An arm of a welding clamp swings 12° on this shaft, which itself stands still.

- Two aluminium side plates hold it in 50 mm holes. They are 14 mm thick and their inner faces are 142 mm apart.
- The arm runs on two dry PTFE-lined bushes of 50 mm bore. They bear from 2.5 to 22.5 mm on each side of the middle.
- Worst load: 32 kN across the shaft, shared by both bushes.
- A 3 mm keeper is screwed flat on the outside of each side plate. Its straight edge is 14.1 mm from the shaft's axis. The keepers must stop the shaft from turning and from sliding out.
- There is room for 10 mm beyond the side plates.
- No grease; some spatter dust.
- 600 a year, two in each clamp.

Each bush puts 16 kN on the shaft about 12.5 mm from the middle, and the side plates carry it 78 mm out. Bending is 16,000 × 65.5 mm = 1.05 kN m, which gives 86 MPa in a 50 mm round. C45 carries that easily.

The dry bushes need a hard, smooth partner, so the shaft is turned, hardened and ground to 49.96 mm. Centre holes in both ends hold it for grinding.

It is 174 mm long, 2 mm proud of each side plate. A notch 2 mm deep is milled into each end, starting 13.8 mm from the axis. The notch floor is level with the plate's outside, so the flat keeper lies over it and blocks sliding. The notch's straight wall, 0.3 mm from the keeper's edge, blocks turning. No cross hole weakens the loaded length.

The part in FreeCAD (millimetres):

```python
"""Pivot shaft."""

import math
import FreeCAD as App
import Part
from FreeCAD import Vector

lead = 0.5  # chamfer on mouths and edges
inner_y = 71
plate_t = 14
outer_y = inner_y + plate_t
shaft_d = 50
keeper_from = 13.8
shaft_proud, shaft_play, shaft_centre = 2, 0.04, 4.5


def turned(profile):
    """Revolves a half section, given as (radius, height), about Z."""
    points = [Vector(x, 0, z) for x, z in profile]
    half = Part.Face(Part.makePolygon(points + points[:1]))
    return half.revolve(Vector(0, 0, 0), Vector(0, 0, 1), 360)


r, half = (shaft_d - shaft_play) / 2, outer_y + shaft_proud
tip = shaft_centre / 2 / math.tan(math.radians(30))
end = [(0, half - tip), (shaft_centre / 2, half), (r - lead, half), (r, half - lead)]
shaft = turned(end + [(x, -z) for x, z in end[::-1]])
for s in (-1, 1):  # notches for the keepers
    corner = Vector(keeper_from, -shaft_d / 2, s * half - shaft_proud)
    shaft = shaft.cut(Part.makeBox(2 * r, shaft_d, 2 * shaft_proud, corner))

result = shaft
Part.show(result)
```
